House builders choose the colour of this outer cover; a fitter must get it off and on again. It lies outside the seal and meets rain, 20 J knocks and −25 to +50 °C.

Measure from the housing's centre and the wall. It sits on a 2 mm flange, 201 × 305 mm, whose top is at Z 48.5 below Y −85 and rises to Z 77 at Y 117. Below Y −124 the housing itself comes forward as a hollow chin, open to the front and flush with the cover, up to Z 86, with a 12 mm radius at its upper edge. Slots of 13.5 × 2.3 mm lie along the edge at (0, 152.5), (±68, 132), (±100, 38) and (±85, −108), their inner faces 4.75 mm inside the edge. Each inner face has a barb 0.75 mm high and 4.5 mm wide.

A 2.9 mm screw comes from below at Y −147.7, Z 70. The housing's front is at Z 108; three raised areas on it, up to Z 113.5, show through: a light bar 38 × 6.5 mm at Y 116, a shield 110 mm wide from Y −27 to 99, and a badge 94 × 48 mm at Y −60. A switch senses an 8 × 3 mm magnet at (8, −106). Depth limit: Z 130. Yearly: 30,000.

Colour on one piece means paint on one piece: a 2.5 mm PC moulding, flame-retardant like its surroundings, with windows 0.3 to 0.4 mm clear of the raised areas.

Seven hooks hold the rim down at the top and sides. Each is an arm 12 mm wide, 1.3 mm thick at its tip and about 1.6 mm at its root, with a 7 mm eye that drops over the barb. A slit 1.1 mm wide frees the arm from the wall for 10 mm. The barb bends it by about 0.5 mm, which strains it by 1.5 × 1.6 × 0.5 / 9.2² = 1.4%; PC takes that repeatedly.

A tab at the bottom takes the locking screw, so the cover cannot be pulled off by hand. Notches 11 mm wide in the side edges admit a blade. A round boss inside holds the magnet, which is glued into its 8.2 mm pocket.

CAD program (build123d, mm):

```python
"""Fascia."""

import math
from build123d import *

HALF_W, HALF_H, DEPTH, FULL = 100.5, 152.5, 115, 2.8  # FULL: exponent of the oval outline
SEAM_LOW = 46.5
SEAM_HIGH = 75
KNEE_LOW = -85
KNEE_HIGH = 117
WALL = 2.5
FLANGE = 2
DRAFT = 0.6
FASCIA_ROWS = [
    (101, 153.5, -153, FULL, 35, 35),
    (HALF_W, 152.8, -HALF_H, FULL, 49, 70),
    (100, 152, -152, FULL, 68, 87),
    (98.5, 149.5, -150.5, FULL, 88, 98),
    (95, 143.5, -147, FULL, 103, 108),
    (86, 132, -136, FULL, 112.5, 113),
    (70, 110, -112, FULL, 114.5, 113.7),
    (45, 70, -75, FULL, 114.8, 114.5),
    (20, 30, -35, FULL, DEPTH, DEPTH)]
CHIN_Y = -124
CHIN_Z = 86
CHIN_R = 12
PRY_Y, PRY_W, PRY_DEPTH = -60, 11, 1.5
FASCIA_MAGNET = (8, -106, 108.5)
FRONT = 108
SHIELD_Y, SHIELD_R, SHIELD_TOP, SHIELD_TIP_Y, SHIELD_TIP_R = 47, 55, 99, -9, 18
BADGE_Y, BADGE_W, BADGE_H = -60, 94, 48
LIGHT_Y = 116
LIGHT_W = 38
LIGHT_H = 6.5
HOOK_ANGLES = (-40, 14, 52, 90, 128, 166, 220)
HOOK_W = 12
HOOK_T = 1.3
HOOK_INSET = 3.2
HOOK_L = 3
HOOK_FREE, HOOK_SLIT = 10, 1.1  # each arm stands clear of the wall up to this height over the seam
HOOK_EYE = 7
HOOK_PLAY = 0.25
TAB_Y, TAB_T, TAB_W, TAB_HOLE, TAB_HOLE_Z = -147.7, 2.2, 12, 3.4, 70
CUT, KEEP = Mode.SUBTRACT, Mode.INTERSECT


def tan(degrees):
    return math.tan(math.radians(degrees))


def post(d, root, tip, draft=DRAFT, mode=Mode.ADD):
    """A round boss or hole along Z, d across at its tip and wider toward its root."""
    length, plane = abs(tip - root), Plane((0, 0, root), x_dir=(1, 0, 0), z_dir=(0, 0, tip - root))
    add(Solid.make_cone(d / 2 + length * tan(draft), d / 2, length, plane) if draft
        else Solid.make_cylinder(d / 2, length, plane), mode=mode)


def rib(dx, dy, root, tip, draft=DRAFT, mode=Mode.ADD):
    """A square rib or pocket along Z, dx by dy at its tip and wider toward its root."""
    length = abs(tip - root)
    more = 2 * length * tan(draft)
    shape = Solid.extrude_taper(Face.make_rect(dx + more, dy + more), (0, 0, length), draft)
    add(Pos(Z=root) * Rot(X=180 * (tip < root)) * shape, mode=mode)


def pad(outline, z0, z1, draft=0, mode=Mode.ADD):
    """An outline at z0, raised to z1 with draft."""
    with BuildPart() as part:
        with BuildSketch(Plane.XY.offset(z0)):
            add(outline)
        extrude(amount=z1 - z0, taper=draft)
    add(part.part, mode=mode)


def prism(points, width=400, plane=Plane.YZ):
    with BuildPart() as part:
        with BuildSketch(plane):
            Polygon(*points, align=None)
        extrude(amount=width / 2, both=True)
    return part.part


def rise(y, blend=0):
    """0 below the low knee, 1 above the high one."""
    return 0.5 + (math.hypot(y - KNEE_LOW, blend) - math.hypot(y - KNEE_HIGH, blend)) / (2 * (KNEE_HIGH - KNEE_LOW))


def seam(y):
    return SEAM_LOW + (SEAM_HIGH - SEAM_LOW) * rise(y)


def behind(lift=0, knee=0):
    """All that lies on the wall's side of the seam, lifted by so much; knee is a radius at its two bends."""
    block = prism([(-250, -100), (250, -100), *[(y, seam(y) + lift) for y in (250, KNEE_HIGH, KNEE_LOW, -250)]])
    return block.fillet(knee, block.edges().filter_by(Axis.X).filter_by_position(Axis.Y, -HALF_H, HALF_H)) if knee else block


def oval(angle, half=HALF_W, top=HALF_H, bottom=-HALF_H, full=FULL, low=0, high=0):
    """A point of the outline that one row describes."""
    c, s = math.cos(math.radians(angle)), math.sin(math.radians(angle))
    n, reach = (full, top) if s > 0 else (FULL, -bottom)
    r = (abs(c) ** n + abs(s) ** n) ** (-1 / n)
    y = reach * r * s
    return Vector(half * r * c, y, low + (high - low) * rise(y, 8))


def ring(points):
    """A closed curve from the bottom round by the right, in two halves."""
    mid, step = len(points) // 2, lambda k: (points[k + 1] - points[k - 1]) / 2
    return Wire([Edge.make_spline((points * 2)[a:a + mid + 1], [step(a), step(b)], parameters=list(range(mid + 1)), scale=False)
                 for a, b in ((0, mid), (mid, 0))])


def skin(rows, wall=0):
    """The smooth solid that rows describe, their corners rounded off; with wall, the room inside it."""
    rows = [[p + (q - p) * k / 4 for p, q in zip(a, b)] for a, b in zip(rows, rows[1:]) for k in range(4)] + rows[-1:]
    for _ in range(3):
        rows = [rows[0], *([(p + 2 * q + r) / 4 for p, q, r in zip(*three)] for three in zip(rows, rows[1:], rows[2:])), rows[-1]]
    grid, rings = [[oval(a, *row) for a in range(-90, 270, 6)] for row in rows], []
    for before, here, after in zip([grid[0], *grid], grid, [*grid[1:], grid[-1]]):
        points = [p - ((here * 2)[j + 1] - here[j - 1]).cross(after[j] - before[j]).normalized() * wall for j, p in enumerate(here)]
        end = here is before or here is after
        rings.append(ring([Vector(p.X, p.Y, points[0].Z) for p in points] if end else points))
    return Solid.make_loft(rings)


def panels(more=0, corner=0):
    """The outlines of the shield and of the badge below it, grown by so much."""
    lean = math.degrees(math.asin((SHIELD_R - SHIELD_TIP_R) / (SHIELD_Y - SHIELD_TIP_Y)))
    arcs = [(SHIELD_TIP_Y, SHIELD_TIP_R + more), (SHIELD_Y, SHIELD_R + more)]
    low, high = [Vector(0, y) + Vector(r, 0).rotate(Axis.Z, -lean) for y, r in arcs]
    top = Vector(math.sqrt((SHIELD_R + more) ** 2 - (SHIELD_TOP + more - SHIELD_Y) ** 2), SHIELD_TOP + more)
    with BuildSketch() as outlines:
        with BuildLine():
            Line(low, high)
            RadiusArc(top, high, SHIELD_R + more)
            mirror(about=Plane.YZ)
            RadiusArc(low, (-low.X, low.Y), SHIELD_TIP_R + more)
            Line(top, (-top.X, top.Y))
        make_face()
        if corner:
            fillet(outlines.vertices().group_by(Axis.Y)[-1], corner)
        with Locations((0, BADGE_Y)):
            RectangleRounded(BADGE_W + 2 * more, BADGE_H + 2 * more, 9 + more)
    return outlines.sketch


def light_bar(more=0):
    with BuildSketch() as outline:
        with Locations((0, LIGHT_Y)):
            SlotOverall(LIGHT_W + 2 * more, LIGHT_H + 2 * more)
    return outline.sketch


def chin_zone(more=0):
    with BuildPart() as zone:
        with BuildSketch(Plane.YZ):
            y, z = CHIN_Y + more, CHIN_Z + more
            corners = Polygon((-200, 0), (y + z * tan(1), 0), (y, z), (-200, z), align=None).vertices()
            fillet(corners.sort_by_distance((y, z))[0], CHIN_R + more)
        extrude(amount=HALF_H, both=True)
    return zone.part


def pry_notch(more=0):
    ends = (PRY_Y - PRY_W / 2 - more, PRY_Y + PRY_W / 2 + more)
    return prism([*[(y, 0) for y in ends], *[(y, seam(y) + FLANGE + PRY_DEPTH + more) for y in ends[::-1]]])


def hook_places():
    """On the seam, at each hook's outer face, with X pointing outward."""
    for angle in HOOK_ANGLES:
        p, way = oval(angle), oval(angle + 1) - oval(angle - 1)
        yield Plane((p.X, p.Y, seam(p.Y)), x_dir=(way.Y, -way.X, 0), z_dir=(0, 0, 1)).location * Pos(X=-HOOK_INSET)


def hook_eyes():
    """The way that each hook's eye is drawn, and the eye run on along it."""
    for at in hook_places():
        pull = max(map(Vector, ((1, 0), (-1, 0), (0, 1))), key=Plane(at).x_dir.dot)
        eye = Solid.extrude(Pos(-2 * pull) * at * Face.make_rect(HOOK_EYE, 20, Plane.YZ.offset(-HOOK_T / 2)), 70 * pull)
        yield pull, (eye & behind(FLANGE)) - behind(HOOK_PLAY)


with BuildPart() as hooks:
    with Locations(*[at * Pos(X=-HOOK_T / 2) for at in hook_places()]):
        rib(HOOK_T, HOOK_W, 55, -HOOK_L)
    add([eye for _, eye in hook_eyes()], mode=CUT)
    with Locations(*[at * Pos(X=0.5) for at in hook_places()]):
        rib(2, HOOK_W - 0.4, 55, HOOK_FREE)  # the arm's root in the wall
    with BuildPart():  # tab for the locking screw
        with BuildSketch(Plane.XZ):
            with Locations((0, TAB_HOLE_Z + 40)):
                SlotCenterToCenter(80, TAB_W + 1, rotation=90)
        extrude(amount=HALF_H)
        with Locations((0, TAB_Y + TAB_T / 2)):
            rib(TAB_W, TAB_T, FRONT, TAB_HOLE_Z - TAB_W / 2, mode=KEEP)
    add(skin(FASCIA_ROWS, 0.8), mode=KEEP)
with BuildPart() as fascia:
    add(skin(FASCIA_ROWS))
    add(behind(FLANGE) + chin_zone(0.3), mode=CUT)
    add(skin(FASCIA_ROWS, WALL), mode=CUT)
    with Locations(*hook_places()):
        rib(2 * HOOK_SLIT, HOOK_W + 3, -1, HOOK_FREE + 0.5, mode=CUT)
    add(hooks.part)
    pad(panels(0.4) + light_bar(0.3), FRONT - 5, DEPTH + 1, mode=CUT)
    add(pry_notch(), mode=CUT)
    with Locations(Pos(Z=TAB_HOLE_Z) * Rot(X=-90)):
        post(TAB_HOLE, TAB_Y - 1, TAB_Y + TAB_T + 1, 0, CUT)
    with Locations(FASCIA_MAGNET):
        post(11, 4.5, 0, 2)
        post(8.2, 0, 3, 0, CUT)

result = fascia.part
```
